A cabinet in which canisters are filled with acids, ammonia and peroxide needs a seal round its front door, so that the exhaust draws room air in through the vents in the door rather than round its edge. The door is a plastic pane of 442 x 984 mm, 8 mm thick, with corners of 35 mm radius; centred behind it, the wall has an opening of 414 x 956 mm with corners of 21 mm, and the shut pane stands 2 mm off the land round that opening. Hinges hold one long edge, and two latch bars hold top and bottom 60 mm from the other, so the seal must press lightly; it works in fumes at 15 to 35 °C, and 20 are needed a year.

The pane laps the wall by 14 mm and leaves a gap of 2 mm. Soft EPDM sponge 3 mm thick fills this gap with 1 mm of squeeze, and stands up to the fumes.

The strip is only 8 mm wide because the long free edge of the pane is held just near its ends. If the sponge pushes back with some 25 kPa, it loads that edge with 8 mm x 0.025 MPa = 0.2 N/mm; over the full lap it would be 0.35. That is still enough to bow the thin pane, so little of the squeeze is left halfway up this edge. If a gap opens there, suction draws room air in; this should be checked on the first door.

The gasket is one closed frame, 440 x 982 mm outside and 424 x 966 mm inside, so no corner has a joint that could leak. It lies 1 mm inside the pane's edge and 5 mm clear of the opening. Self-adhesive sheet is cut by laser, as 20 a year don't pay for a die.

The part in OpenSCAD (millimetres):

```openscad
// Fill door gasket.

$fn = 96;

DOOR_R = 35;
SPONGE = 3;
GASKET_WIDTH = 8;
FILL_DOOR_X = [828, 1270];
FILL_DOOR_Z = [672, 1656];

eps = 0.01;

function span(pair) = pair[1] - pair[0];

// A centred rectangle with corner radius r, extruded through zs.
module slab(width, height, zs, r) {
    translate([0, 0, zs[0]])
        linear_extrude(span(zs))
            offset(r = r)
                square([width - 2 * r, height - 2 * r], center = true);
}

us = FILL_DOOR_X;
vs = FILL_DOOR_Z;
r = DOOR_R;

difference() {
    slab(span(us) - 2, span(vs) - 2, [0, SPONGE], r - 1);
    slab(span(us) - 2 - 2 * GASKET_WIDTH, span(vs) - 2 - 2 * GASKET_WIDTH,
         [-eps, SPONGE + eps], r - 1 - GASKET_WIDTH);
}
```
